Two upright screws, turned by hand, carry the blade shaft's blocks in a cable stripper; 600 a year. Heights are from the underside of the block's lip, where the screw bears.

- Block: T-slot open at the sides, neck 13 mm wide, lip 7 mm thick, chamber 21 mm wide and 13.1 mm high. It must be free to jump up 8 mm.
- Fixed bar: 12 mm thick, threaded M12 by 1.75. Its underside is at 89 mm shut and 77 mm raised.
- Spring seats with 12.5 mm bores surround the screw below the bar.
- On it lie a 2 mm cover and an M12 wing nut 8.5 mm high, which locks the screw.
- Handle: starts 25 mm above the cover when shut; square socket 8.2 mm wide and 43 mm deep, with an M4 cross screw 24 mm up.
- Pull 2230 N; at most 5 N m by hand.

The screw must carry a block, turn easily and let go when a lump throws the block up. It is turned in one piece from C45 bar.

The head is 20 mm in diameter and 5 mm thick. It slides sideways into the T-slot, and the 13.1 mm chamber leaves the 8 mm of jump below it. The shank is 12 mm, so it passes the spring seats. Its thread runs from 63 to 128 mm above the head. Bar and wing nut use 77 to about 114 mm of that over the whole travel, including the turns that free the nut.

At full lift the greased thread needs about 0.15 × 2230 × 0.012 = 4.0 N m, within the 5 N m allowed.

On top, a spigot 42 mm long is milled to an 8 mm square. It passes the torque to the handle, so the M4 screw through it only keeps the handle on.

The model, in build123d:

```python
"""Adjuster."""

from build123d import *

ROLLER_Z, CENTRES = 660, 90
BLADE_Z = ROLLER_Z + CENTRES  # the blade shaft at its lowest
SETTING = 1.8
SHAFT_Z = BLADE_Z + SETTING
BLOCK_ABOVE = 59
BLOCK_LIP = 7
ADJUSTER_D = 12
ADJUSTER_HEAD_D, ADJUSTER_HEAD = 20, 5
ADJUSTER_Z = SHAFT_Z + BLOCK_ABOVE - BLOCK_LIP
GRIP_Z = 932
SPIGOT_D = 9.8
SPIGOT_SQUARE = 8
SPIGOT = 42
GRIP_SCREW_UP = 24
ADJUSTER_SHANK = GRIP_Z - ADJUSTER_Z
EDGE = 0.5  # chamfer on the head's edges and the spigot's end
PX = (1, 0, 0)
NX = (-1, 0, 0)
PY = (0, 1, 0)
DOWN = (Align.CENTER, Align.CENTER, Align.MAX)


def facing(at, way, turn=0):
    """A place whose z points along way, turned about it."""
    across = PY if way[0] else NX if way[1] > 0 else PX
    return Plane(at, across, way).location * Rot(0, 0, turn)


def drill(d, depth, face, *points):
    """Holes into the face that looks that way."""
    with Locations(*[facing(p, face) for p in points]):
        Cylinder(d / 2, depth, align=DOWN, mode=Mode.SUBTRACT)


def stepped(start, *steps, edge=1):
    """Half section of a shaft from start through (diameter, end) steps, with chamfered ends; a third size chamfers the shoulder at that step's end."""
    first, (last, end) = steps[0][0], steps[-1]
    points = [(0, start), (first / 2 - edge, start), (first / 2, start + edge)]
    for (d, z, *bevel), (onward, *_) in zip(steps, steps[1:]):
        if not bevel:
            points += [(d / 2, z), (onward / 2, z)]
        elif d < onward:
            points += [(d / 2, z), (onward / 2 - bevel[0], z), (onward / 2, z + bevel[0])]
        else:
            points += [(d / 2, z - bevel[0]), (d / 2 - bevel[0], z), (onward / 2, z)]
    return [*points, (last / 2, end - edge), (last / 2 - edge, end), (0, end)]


ADJUSTER = stepped(-ADJUSTER_HEAD, (ADJUSTER_HEAD_D, 0, EDGE), (ADJUSTER_D, ADJUSTER_SHANK, 1), (SPIGOT_D, ADJUSTER_SHANK + SPIGOT), edge=EDGE)


def spigot_section(play=0):
    """The square that carries the grip's torque; the screw only keeps the grip on."""
    with BuildSketch(mode=Mode.PRIVATE) as square:
        Circle((SPIGOT_D + play) / 2)
        Rectangle(SPIGOT_SQUARE + play, SPIGOT_SQUARE + play, mode=Mode.INTERSECT)
    return square.sketch


with BuildPart() as screw:
    with BuildSketch(Plane.XZ):
        Polygon(*ADJUSTER, align=None)
    revolve(axis=Axis.Z)
    with BuildSketch(Plane.XY.offset(ADJUSTER_SHANK)):
        Circle(ADJUSTER_D / 2)
        add(spigot_section(), mode=Mode.SUBTRACT)
    extrude(amount=SPIGOT, mode=Mode.SUBTRACT)
    drill(4, SPIGOT_SQUARE, PY, (0, SPIGOT_SQUARE / 2, ADJUSTER_SHANK + GRIP_SCREW_UP))

result = screw.part
```
